- Shuts off a pneumatic cylinder's free exhaust near the end of the stroke, so that trapped air brakes the load over 15 to 30 mm.
- Datum: its seat on an aluminium piston, 2.5 mm below the piston's face.
- It sits on a rod tail of 14.97 mm and is clamped with 20 kN. At the far end a 19.96 mm rod shoulder or an M14 nut presses on it.
- It enters a lip seal for a 26 mm shaft. At the end of the stroke the lip is 9 mm from the datum.
- Pocket behind the seal: 28 mm in diameter, free to 40 mm from the datum.
- A 15x2 O-ring at the datum end must stop air leaking along the tail.
- Grease, dry air, -20 to 80 °C. The clamp must survive the cold on a steel rod.
- 40,000 a year.

Clamp and cold decide the material. An aluminium sleeve would shrink more than the steel rod and give up clamp at -20 °C; steel stays with it. The rod's shoulder also presses on a ring of only about 112 mm², at 179 MPa. Free-cutting steel takes that and turns quickly from bar. Nickel plating protects the sliding surface.

The outside is 26 mm for the seal. The length of 32.5 mm puts the full diameter through the lip for the last 21 mm of travel: 32.5 less the 9 mm to the lip and a 2.5 mm lead-in. The lead-in slopes at 20 degrees and opens the lip gently.

At the piston end a recess, 18.2 mm in diameter and 2.7 mm deep, squeezes the O-ring's 2 mm cord against the tail by about 19%. The ring left round it presses on the aluminium with 79 MPa.

CAD program (CadQuery, mm):

```python
"""Cushion sleeve. z = 0 lies on the piston; the O-ring there keeps cushion air off the rod's tail."""

from math import radians, tan
import cadquery as cq

LEAD = tan(radians(20))  # slope of the lead-ins that seals pass
EDGE = 0.3  # broken edges
PISTON_BORE = 15
SLEEVE_D, SLEEVE_L, SLEEVE_LEAD_L, SLEEVE_CHAMFER = 26, 32.5, 2.5, 0.5
SLEEVE_GROOVE_D, SLEEVE_GROOVE_W = 18.2, 2.7


def turned(*outline):
    """An outline of (diameter, z) points, revolved about z."""
    return (
        cq.Workplane("XZ")
        .polyline([(d / 2, z) for d, z in outline])
        .close()
        .revolve(360, (0, 0, 0), (0, 1, 0))
    )


result = turned(
    (PISTON_BORE, SLEEVE_GROOVE_W),
    (SLEEVE_GROOVE_D, SLEEVE_GROOVE_W),
    (SLEEVE_GROOVE_D, EDGE),
    (SLEEVE_GROOVE_D + 2 * EDGE, 0),
    (SLEEVE_D, 0),
    (SLEEVE_D, SLEEVE_L - SLEEVE_LEAD_L),
    (SLEEVE_D - 2 * SLEEVE_LEAD_L * LEAD, SLEEVE_L),
    (PISTON_BORE + 2 * SLEEVE_CHAMFER, SLEEVE_L),
    (PISTON_BORE, SLEEVE_L - SLEEVE_CHAMFER),
)
```
